Customers set the stroke of our air cylinder by screwing a stop along the rear rod. Your part is the body of that stop; a plastic pad in its nose lands on the cylinder's boss.

Distances are from the boss face, outward, at the full 80 mm stroke:
- pad in front of the body, 0 to 5 mm. Behind its flange it has a neck 24 mm in diameter and 4 mm long, with a 25 mm snap bead starting 2 mm in, and a 21 mm bore
- rod plain, 19.97 mm, up to 8 mm
- rod thread M16x1.5 from 11 to 104 mm, where the rod ends
- a lock nut, 8 mm thick and 24 mm across flats, goes behind the body and must be fully on the thread.

The stop must move 75 mm toward the boss from here. Landings reach 6.1 kN. Hand spanners only, indoor air, 20,000 a year.

A short nut could not do this, because the thread starts 11 mm from the boss and must never go inside it. The body is therefore a sleeve 91 mm long, which fills the rod up to the lock nut, threaded only in its last 12 mm.

The rest is a 21 mm counterbore, 78 mm deep, 0.5 mm clear of the rod. Moved in by 75 mm, the counterbore ends exactly where the plain rod does, and 10 mm of thread are still engaged.

It is turned from 11SMnPb30, which cuts cleanly, and nickel plated. The outside is 33 mm. A hexagon of 30 mm across flats, 11 mm long, is milled at the outer end; one flat moves the stop by 0.25 mm.

The nose has a 24 mm seat, 4 mm deep, with a 25 mm groove for the bead. There the wall is thinnest: 6.1 kN on 364 mm² is 17 MPa.

CAD program (OpenSCAD, mm):

```openscad
// Stop sleeve: z = 0 at its nose, 5 mm out from the boss face at full stroke; +z outward.

$fn = 96;

ADJUSTMENT = 75;
DRILL_ANGLE = 140;
EDGE = 0.3;  // broken edges
ROD_M = 16;
FLAT_ROOT_R = 2;
REAR_FLATS_L = 8;  // two spanner flats on the last 8 mm of the plain rod; the stop covers them
PAD_L = 5;
PAD_SEAT_D = 24;
PAD_SEAT_L = 4;
PAD_BEAD_D = 25;
PAD_BEAD = [2, 4];
STOP_D = 33;
STOP_L = 16 + ADJUSTMENT;
STOP_AF = 30;
STOP_HEX_L = 11;
STOP_END_D = 29;
STOP_END_L = 1.5;
REAR_CLEAR = REAR_FLATS_L;  // at full stroke the flats stay outside the boss
STOP_BORE = 21;
STOP_BORE_L = ADJUSTMENT + REAR_CLEAR - PAD_L;

function slope(length, angle) = length * tan(angle);

// Length of a drill's point.
function point(d) = slope(d / 2, 90 - DRILL_ANGLE / 2);

// Half section of a round piece, from [diameter, z] corners.
module section(corners) {
    polygon([for (c = corners) [c[0] / 2, c[1]]]);
}

// Half section of a groove or plain ring.
module band(inner, outer, span) {
    section([[inner, span[0]], [outer, span[0]], [outer, span[1]], [inner, span[1]]]);
}

// What a flat takes away beyond x = 0, down to z = -length, where it runs out in a radius.
module spanner_flat(length) {
    rotate([90, 0, 0])
        linear_extrude(height = 4 * length, center = true)
            offset(r = FLAT_ROOT_R) offset(delta = -FLAT_ROOT_R)
                translate([0, -length]) square([length, 2 * length]);
}

STOP_INSIDE = [
    [PAD_SEAT_D + 2 * EDGE, 0],
    [PAD_SEAT_D, EDGE],
    [PAD_SEAT_D, PAD_SEAT_L],
    [STOP_BORE, PAD_SEAT_L]
];

module sleeve() {
    difference() {
        rotate_extrude()
            difference() {
                section(concat(
                    [
                        [STOP_END_D, STOP_L],
                        [STOP_D, STOP_L - STOP_END_L],
                        [STOP_D, EDGE],
                        [STOP_D - 2 * EDGE, 0]
                    ],
                    STOP_INSIDE,
                    [
                        [STOP_BORE, STOP_BORE_L],
                        [ROD_M, STOP_BORE_L + point(STOP_BORE - ROD_M)],
                        [ROD_M, STOP_L]
                    ]
                ));
                band(0, PAD_BEAD_D, PAD_BEAD);
            }
        for (i = [0:5])
            rotate([0, 0, 30 + 60 * i])
                translate([STOP_AF / 2, 0, STOP_L])
                    spanner_flat(STOP_HEX_L);
    }
}

sleeve();
```
